We need the lid of a box-shaped arm that pulls waste strip away from a machine. The arm is 400 mm long and 166 mm wide. The datum is the middle of its inner end, and distances run outward.

The walls below have M4 threads in their top edges:
- side walls: 45, 140, 235 and 355 mm out, at ±79 mm
- inner end wall: 5 mm out, at ±30 mm
- outer end wall: 395 mm out, at ±28 and ±52 mm

On top stands an upright with two spools. It has M4 threads in the middle of its 10 mm thick foot, 238 and 298 mm out, at -55 mm. The strip is pulled with up to 100 N. It comes in mainly along the arm and turns down over the upper spool, so it pulls on the upright with up to 100 N along the arm, as high as 104 mm above the lid, and with up to 100 N down, on the middle line.

The strip is about 16 mm wide. It drops through the lid on the middle line to a puller 310 mm out. Operators lay it in from the outer end, without having to thread its tip. 30 a year, indoors.

This is a flat plate with holes, so it is laser-cut from 6061-T6, and the screw holes are drilled in a jig that matches the walls.

The upright sets the load. Along the arm, a pull of 100 N at 104 mm is 10.4 N m, which puts at most about 170 N on one of its two screws, 60 mm apart. The pull down acts 50 mm beside the edge of the foot, and 100 N there is 5 N m. The screws lie only 5 mm behind that edge, so this puts another 500 N on each. Together that is about 670 N; an M4 screw tightened to 2.5 N m clamps with about 3 kN.

The plate is 5 mm thick and screwed down all round, so it carries that without a rib. The pull down, 75 mm from the side wall, bends it with 7.5 N m, and 170 N at a screw, 20 mm from the wall, adds 3.4 N m. If only 60 mm of the plate's length took it all, the stress would be 44 MPa, and 6061-T6 yields at about 240 MPa.

The slot for the strip is 26 mm wide, 5 mm more than the strip on each side. It is open at the outer end and runs in to 225 mm, well past the puller at 310 mm. The operator can lay the strip in sideways, but only with the puller stopped: a finger fits through the slot and reaches the puller's nip, 58 mm below the lid's top. A narrower slot wouldn't keep the finger out, as the strip lies flat in it and needs 16 mm itself. So a warning label, 50 mm wide and 100 mm long, must be stuck on the lid before the arm is used. It goes beside the slot, on the side away from the upright, where about 62 mm is free between the slot and the side wall's screw heads. It shows a hand drawn in between two rollers, and says: "Stop the puller before laying in the strip. Keep fingers out of the slot." The model doesn't have this label yet. The label only warns: the nip stays within reach. The slot's inner end is round, so there is no corner for the strip to catch on.

All screw holes are 4.5 mm, plain, for M4.

CAD program (FreeCAD, mm):

```python
"""Arm top. The middle of its inner end lies at x = 0, and outward is -x; its underside lies at z = 0."""

import FreeCAD as App
import Part
from FreeCAD import Vector

Z = Vector(0, 0, 1)
SIDES = (-1, 1)
CLEAR = {3: 3.4, 4: 4.5, 5: 5.5, 6: 6.6, 8: 9, 10: 11}
ARM_L = 400
ARM_W = 166
ARM_SIDE_T = 8
ARM_TOP_T = 5
ARM_END_T = 10
ARM_SLOT_W = 26
ARM_SLOT_X = -225
ARM_TOP_SCREWS = (-45, -140, -235, -355)
ARM_END_TOP_SCREWS = ((-30, 30), (-52, -28, 28, 52))  # in the inner and the outer end
ARM_END_SCREWS = {-ARM_END_T / 2: (60, 125), ARM_END_T / 2 - ARM_L: (68, 135)}
UPRIGHT_X = -268
UPRIGHT_Y = -60
UPRIGHT_T = 10
UPRIGHT_SCREWS = (-30, 30)


def drill(shape, points, way, d, depth):
    """Drilled holes from the points along way."""
    return shape.cut([Part.makeCylinder(d / 2, depth, Vector(*p), way) for p in points])


ARM_TOP_HOLES = [(x, s * (ARM_W - ARM_SIDE_T) / 2) for x in ARM_TOP_SCREWS for s in SIDES] + [(x, y) for x, ys in zip(ARM_END_SCREWS, ARM_END_TOP_SCREWS) for y in ys]
UPRIGHT_HOLES = [(UPRIGHT_X + x, UPRIGHT_Y + UPRIGHT_T / 2) for x in UPRIGHT_SCREWS]

# a finger fits through this slot: the label beside it says to stop the puller first
slot_r = ARM_SLOT_W / 2
slot_end = ARM_SLOT_X - slot_r
outline = Part.makePolygon([
    Vector(slot_end, -slot_r, 0),
    Vector(-ARM_L, -slot_r, 0),
    Vector(-ARM_L, -ARM_W / 2, 0),
    Vector(0, -ARM_W / 2, 0),
    Vector(0, ARM_W / 2, 0),
    Vector(-ARM_L, ARM_W / 2, 0),
    Vector(-ARM_L, slot_r, 0),
    Vector(slot_end, slot_r, 0),
])
slot_arc = Part.Arc(Vector(slot_end, slot_r, 0), Vector(ARM_SLOT_X, 0, 0), Vector(slot_end, -slot_r, 0))
top = Part.Face(Part.Wire(outline.Edges + [slot_arc.toShape()])).extrude(Z * ARM_TOP_T)
top = drill(top, [(x, y, ARM_TOP_T) for x, y in ARM_TOP_HOLES + UPRIGHT_HOLES], -Z, CLEAR[4], ARM_TOP_T)

result = top
Part.show(result)
```
